Design the link between a reducer and the crank that lifts a palletizing arm's forearm. It passes through the foot of the lower arm, which swings independently round it. Distances are from the crank's face; angles run counter-clockwise, seen from the reducer.

- Crank: pilot bore 50 mm, 12 deep; six M16 threads on a 100 mm circle from 45°; two 10 mm locating pins on the same circle, at 15° and 195°.
- Reducer: output face at 57 mm; pilot 100 x 5 mm; twelve M12 screws on a 136 mm circle from 0°, reaching 20 mm in; one 10 mm locating pin on the same circle, at 135°.
- Old grease leaves the reducer at radius 57, at 75°, and must pass on into the crank.
- Ball bearing 130 x 165 x 18 mm, next to the crank, fast on this part; it steadies the lower arm's foot.
- Opening round the rest: 167 mm.
- Torque: 4,900 N m peak, reversing.

One per arm, 150 a year.

With only 57 mm between the faces, both bolt circles have to share one solid body. I turn it from C45 bar; a forging or casting would save little at this size and number.

The bearing's journal is ground 0.012 mm over 130 mm, and the ring is trapped between the crank and a 138 mm shoulder. The rest is 160 mm across, which surrounds the M12 threads and clears the opening by 3.5 mm.

The M16 screws go in from the reducer's side, in counterbores 23 mm deep that leave 34 mm of grip. They stand midway between the M12 threads, with 4.6 mm of wall. At about 118 kN each, the most for class 10.9, and a friction of 0.15 they hold 6 × 118 × 0.15 × 0.05 = 5.3 kN m, only just above the peak, so their tightening matters. A torque wrench may leave as little as 74 kN, which holds 6 × 74 × 0.15 × 0.05 = 3.3 kN m, a third too little: on friction alone, the joint could slip at the peak. So two plain hardened pins of 16 x 40 mm, half in each part, take the place of the crank's 10 mm ones. They can carry the whole peak alone, with 4.9 / (2 × 0.05) = 49 kN or 244 MPa of shear in each, and 49,000 / (16 × 20) = 153 MPa on the walls of their holes, where C45 yields at about 275. The holes go right through the hub, 4.9 mm clear of the counterbores, and are reamed together with the crank's, so that both pins bear; hub and crank then stay a pair. The pins go in from the reducer's side, with retaining compound. I ask the crank's designer for 16 mm holes, 20 mm deep, in place of the 10 mm ones.

A 6 mm hole carries the grease through. Pilots centre both joints; the reducer's pin only sets the angle.

The model, in CadQuery:

```python
"""Crank hub."""

import math
import cadquery as cq

LEAD_IN = 0.5  # chamfer on seats, spigots and shaft ends
PLAY = 0.04  # off the diameter of a spigot
SNUG = 0.012  # on a journal that a bearing is pressed onto (ground to k5 or m5), and off the seat of a small ball bearing (K7)
PITCH = {12: 1.75}  # ISO 261, coarse
CLEAR = {16: 17.5}  # ISO 273, medium
COUNTERBORE = {16: 26}
DRILL_POINT = 140
DOWEL = 10
DOWEL_LENGTH = 24
TORQUE_PIN = 16  # two of them carry the torque into the crank, half in each part
GREASE_WAY = 6


def polar(length, angle):
    return length * math.cos(math.radians(angle)), length * math.sin(math.radians(angle))


def circle(diameter, count, start=0):
    """The places on a bolt circle."""
    return [polar(diameter / 2, start + 360 * k / count) for k in range(count)]


BEARING_BORE, BEARING_WIDTH = 130, 18  # 61826-2RS
REDUCER_PILOT, OUT_PCD, OUT_SCREWS, OUT_SCREW = 100, 136, 12, 12
OUTPUT_FACE = 100  # of the reducer, from the lower arm's middle plane, as is the crank's face (CRANK_FAR)
OUTLET_AT, OUTLET_ANGLE = 57, 315
CRANK_HUB = 138
CRANK_FAR = 43
CRANK_PILOT, CRANK_PCD, CRANK_SCREWS, HUB_GRIP = 50, 100, 6, 34
HUB_TURN = 120  # of the reducer's output, which brings its pin to 135 degrees and its grease outlet to 75
HUB_LENGTH, HUB_FLANGE = OUTPUT_FACE - CRANK_FAR, 160


def stepped_drill(d, depth, core, core_depth):
    """A tapped or reamed hole with its core hole below, from z = 0 down."""
    point = core / 2 / math.tan(math.radians(DRILL_POINT / 2))
    return (
        cq.Workplane("XZ")
        .polyline([
            (0, -core_depth - point),
            (core / 2, -core_depth),
            (core / 2, -depth),
            (d / 2, -depth),
            (d / 2, 0),
            (0, 0),
        ])
        .close()
        .revolve(360, (0, 0, 0), (0, 1, 0))
        .val()
    )


spigot = (CRANK_PILOT - PLAY) / 2
journal = (BEARING_BORE + SNUG) / 2
shoulder = CRANK_HUB / 2
flange = HUB_FLANGE / 2
pilot = REDUCER_PILOT / 2
bore = 36 / 2
c = LEAD_IN

# The half section (radius, z), with its outer corners chamfered
section = [
    (spigot - c, -8), (spigot, -8 + c),
    (spigot, 0),
    (journal - c, 0), (journal, c),
    (journal, BEARING_WIDTH),
    (shoulder - c, BEARING_WIDTH), (shoulder, BEARING_WIDTH + c),
    (shoulder, 21),
    (flange - c, 21), (flange, 21 + c),
    (flange, HUB_LENGTH - c), (flange - c, HUB_LENGTH),
    (pilot + c, HUB_LENGTH), (pilot, HUB_LENGTH - c),
    (pilot, HUB_LENGTH - 6),
    (bore + c, HUB_LENGTH - 6), (bore, HUB_LENGTH - 6 - c),
    (bore, -8 + c), (bore + c, -8),
]
hub = cq.Workplane("XZ").polyline(section).close().revolve(360, (0, 0, 0), (0, 1, 0))

# Screws into the crank
hub = (
    hub.faces(">Z").workplane(origin=(0, 0, HUB_LENGTH))
    .pushPoints(circle(CRANK_PCD, CRANK_SCREWS, 45))
    .cboreHole(CLEAR[16], COUNTERBORE[16], HUB_LENGTH - HUB_GRIP)
)

# Taps for the reducer's output
pitch = PITCH[OUT_SCREW]
tap = stepped_drill(OUT_SCREW, 24, 10.3, 24 + 3 * pitch)
hub = (
    hub.faces(">Z").workplane(origin=(0, 0, HUB_LENGTH))
    .pushPoints(circle(OUT_PCD, OUT_SCREWS))
    .cutEach(lambda loc: tap.moved(loc), True)
)

# Dowel of the reducer's output
ream = stepped_drill(DOWEL, DOWEL_LENGTH / 2, DOWEL - 0.2, DOWEL_LENGTH / 2 + 2)
hub = (
    hub.faces(">Z").workplane(origin=(0, 0, HUB_LENGTH))
    .pushPoints(circle(OUT_PCD, 1, 15 + HUB_TURN))
    .cutEach(lambda loc: ream.moved(loc), True)
)

# Grease outlet
hub = (
    hub.faces(">Z").workplane(origin=(0, 0, HUB_LENGTH))
    .pushPoints([polar(OUTLET_AT, OUTLET_ANGLE + HUB_TURN)])
    .hole(GREASE_WAY)
)

# Torque pins: right through, and reamed together with the crank's
hub = (
    hub.faces(">Z").workplane(origin=(0, 0, HUB_LENGTH))
    .pushPoints(circle(CRANK_PCD, 2, 15))
    .hole(TORQUE_PIN)
)

result = hub
```
